Between two planetary stages of a small hand drive, one part collects the torque of the first stage and hands it to the sun of the second.

- Three hardened pins, 3 mm (m6), stand 5.4 mm from the axis, 120° apart, and project 2.5 mm on one side to carry the first stage's gears.
- The second sun has nine teeth of module 0.3, shift +0.4. They run on to its end, where their tips are ground to 3.02 mm over 1.4 mm. The sun must be driven and centred there.
- Room: 1.7 mm along the axis between the two sets of gears, inside ring-gear teeth with an 18.25 mm opening.
- Torque: 74 N mm. Speed: about 1,300 rpm.
- Runs in grease.

With 1.7 mm between the gears, there is no room for a hub, a key or a screw. So the sun's own teeth become the joint. The disc is 1.5 mm thick, and its middle is broached to the sun's tooth form, cut down to 3.0 mm across the tips. The sun's ground tips press in by 0.02 mm and centre it, while the flanks drive: 74 N mm over nine flanks, about 0.37 mm high and 1.4 mm long, is some 12 MPa.

I turn the disc from heat-treated 42CrMo4, which needs no hardening after broaching, so the fits keep their size. It is 16 mm across. That leaves 1.1 mm of steel outside each pin and clears the ring gear's teeth by more than 1 mm.

The pins' holes are 2.988 mm for a light press, and are reamed in a jig that centres on the spline, so pins and sun share one axis.

The model, in OpenSCAD:

```openscad
// Carrier.

$fn = 96;

DOWEL_D = 3;
// module, teeth, shift, backlash
SUN_GEAR = [0.3, 9, 0.4, 0.01];
PLANET_GEAR = [0.3, 27, -0.4, 0.03];
PLANET_ANGLES = [60, 180, 300];
CARRIER_D = 16;
CARRIER_T = 1.5;
LIGHT_PRESS = 0.012;
SPLINE_D = 3;
SPLINE_BORE = 2.25;
SPLINE_PLAY = 0.01;
CHAMFER = 0.2;
eps = 0.01;

function polar(radius, angle) = radius * [cos(angle), sin(angle)];
function centres(a, b) = a[0] * (a[1] + b[1]) / 2;
function involute(angle) = tan(angle) - angle * PI / 180;

PLANET_AT = centres(SUN_GEAR, PLANET_GEAR);

// Involute teeth of 20 degrees, the first one on +x.
// The root lies inside the base circle, so the flanks go on radially below it.
module gear_face(gear, root_d, tip_d, steps = 12) {
    pressure = 20;
    teeth = gear[1];
    pitch = gear[0] * teeth / 2;
    root = root_d / 2;
    tip = tip_d / 2;
    base = pitch * cos(pressure);
    thick = gear[0] * (PI / 2 + 2 * gear[2] * tan(pressure)) - gear[3];

    radii = [for (i = [0:steps]) base + (tip - base) * i / steps];
    // half the tooth's angle at each radius
    half = [for (r = radii)
        (thick / (2 * pitch) + involute(pressure) - involute(acos(min(base / r, 1)))) * 180 / PI];
    gap = 360 / teeth - 2 * half[0];

    polygon([for (k = [0:teeth - 1]) let (middle = 360 * k / teeth) each concat(
        [polar(root, middle - half[0])],
        [for (i = [0:steps]) polar(radii[i], middle - half[i])],
        [for (i = [1:5]) polar(tip, middle + half[steps] * (i / 3 - 1))],
        [for (i = [steps:-1:0]) polar(radii[i], middle + half[i])],
        [for (i = [0:5]) polar(root, middle + half[0] + gap * i / 6)]
    )]);
}

// The carrier's opening: the sun's own teeth, cut down.
module spline_face() {
    gear_face([SUN_GEAR[0], SUN_GEAR[1], SUN_GEAR[2], -SPLINE_PLAY], SPLINE_BORE, SPLINE_D);
}

module carrier_blank() {
    rotate_extrude()
        polygon([
            [0, 0],
            [CARRIER_D / 2, 0],
            [CARRIER_D / 2, CARRIER_T - CHAMFER],
            [CARRIER_D / 2 - CHAMFER, CARRIER_T],
            [0, CARRIER_T]
        ]);
}

difference() {
    carrier_blank();
    translate([0, 0, -eps])
        linear_extrude(CARRIER_T + 2 * eps)
            spline_face();
    for (angle = PLANET_ANGLES)
        rotate([0, 0, angle])
            translate([PLANET_AT, 0, -eps])
                cylinder(d = DOWEL_D - LIGHT_PRESS, h = CARRIER_T + 2 * eps);
}
```
